A clear blue ring frames the silver ear plate on the left of a toy robot's head. It fills an opening in the 2 mm head wall, which is split front from rear through the ear's centre. From that centre (rearward, upward) the ring's outline has corners at (−14, 16.4), (−13.5, −16.9), (8, −16.9), (10.5, −8), (18.5, −4) and (18.5, 16.3) mm, rounded by 8, 8, 5, 4, 5 and 8 mm; its bottom and top edges bow out to (0, −17.1) and (0, 16.6). The opening is 0.1 mm larger. Behind the wall, ribs in both head halves have notches 1.7 mm wide, starting 33.4 mm from the head's middle and reaching 1.6 mm beyond the outline. Round the outline the head's surface is about 37.3 to 38.3 mm out. The plate is glued to the ring, and centred by a 3.8 mm peg at the ear's centre. Children will pick at it, so it must not come out of a closed head. We need 100,000 a year.

Clear colour and picking fingers both point to polycarbonate, moulded in a polished cavity.

The ring is held by shape alone. A flange 1.5 mm thick, standing 1.5 mm out from the outline, lies in the notches of both head halves. Once the head is closed it cannot be pulled through the opening, and no glue touches the clear part's edge.

From the flange's back the ring is 7.8 mm high. It ends 41.3 mm from the head's middle, 3 to 4 mm proud, with a bevel round its top. Fingers can still grip its sides, so it is the flange that keeps it in.

Inside is a pocket with a 1.5 mm floor, which leaves a visible rim 3.4 mm wide at its foot. The plate lies in the pocket, and a 3.9 mm hole in the floor takes its peg. With 0.1 mm of play the peg only centres the plate; glue round the peg, out of sight behind the plate, holds it. Sides and pocket have 1° of draft, and the mould parts on the back of the flange, where the parting line is hidden.

The model, in CadQuery:

```python
"""Left ear ring."""

import math
import cadquery as cq

DRAFT = 1
SEAT = 0.1
PEG_D = 3.8
EAR_X = 33.5
EAR_TOP = 41.3
EAR_RIM = 3.4
EAR = [(-14, 16.4, 8), (-13.5, -16.9, 8), (0, -17.1, 0), (8, -16.9, 5), (10.5, -8, 4), (18.5, -4, 5), (18.5, 16.3, 8), (0, 16.6, 0)]
EAR_FLANGE = 1.5


def tan(angle):
    return math.tan(math.radians(angle))


def outline(corners, grow=0.0, z=0.0):
    """The closed wire round the counterclockwise corners (x, y, radius), grown outward."""
    points = [cq.Vector(x, y) for x, y, _ in corners]
    pairs = list(zip(points, points[1:] + points[:1]))
    ways = [(b - a).normalized() for a, b in pairs]
    turns = [math.atan2(ways[k - 1].cross(w).z, ways[k - 1].dot(w)) for k, w in enumerate(ways)]
    legs = [c[2] * abs(math.tan(t / 2)) for c, t in zip(corners, turns)]
    room = [min(1, 0.9 * (b - a).Length / (legs[k] + legs[(k + 1) % len(legs)] + 1e-9)) for k, (a, b) in enumerate(pairs)]
    ends = []
    for k, point in enumerate(points):
        before, after, half = ways[k - 1], ways[k], turns[k] / 2
        out = (before + after).cross(cq.Vector(0, 0, 1)).normalized()
        point = point + out * (grow / math.cos(half))
        if not corners[k][2] or abs(half) < 1e-3:
            ends.append([point])
            continue
        r = max(corners[k][2] * min(room[k - 1], room[k]) + math.copysign(1, half) * grow, 0.2)
        leg = r * abs(math.tan(half))
        ends.append([point - before * leg, point - out * math.copysign(r / math.cos(half) - r, half), point + after * leg])
    wire = cq.Workplane("XY", origin=(0, 0, z)).moveTo(ends[0][0].x, ends[0][0].y)
    for k, here in enumerate(ends):
        if k:
            wire = wire.lineTo(here[0].x, here[0].y)
        if len(here) == 3:
            wire = wire.threePointArc(here[1], here[2])
    return wire.close()


def slab(corners, z0, z1, draft=DRAFT, grow=0.0):
    """The outline raised from z0 to z1. It narrows upward by the draft, and has its sizes at z0."""
    if not draft:
        return outline(corners, grow, z0).extrude(z1 - z0)
    low = outline(corners, grow, z0).val()
    high = outline(corners, grow - (z1 - z0) * tan(draft), z1).val()
    return cq.Workplane(obj=cq.Solid.makeLoft([low, high], True))


def ear_ring():
    """A clear blue cup, drawn from its flange outward; the silver plate lies in it."""
    top = EAR_TOP - EAR_X
    return (
        slab(EAR, 0, EAR_FLANGE, 0, EAR_FLANGE)
        .union(slab(EAR, 1, top - 0.8))
        .union(slab(EAR, top - 0.8, top, 40, -(top - 1.8) * tan(DRAFT)))
        .cut(slab(EAR, EAR_FLANGE, top + 1, -DRAFT, -EAR_RIM))
        .cut(cq.Workplane("XY").circle((PEG_D + SEAT) / 2).extrude(top, both=True))
    )


result = ear_ring()
```
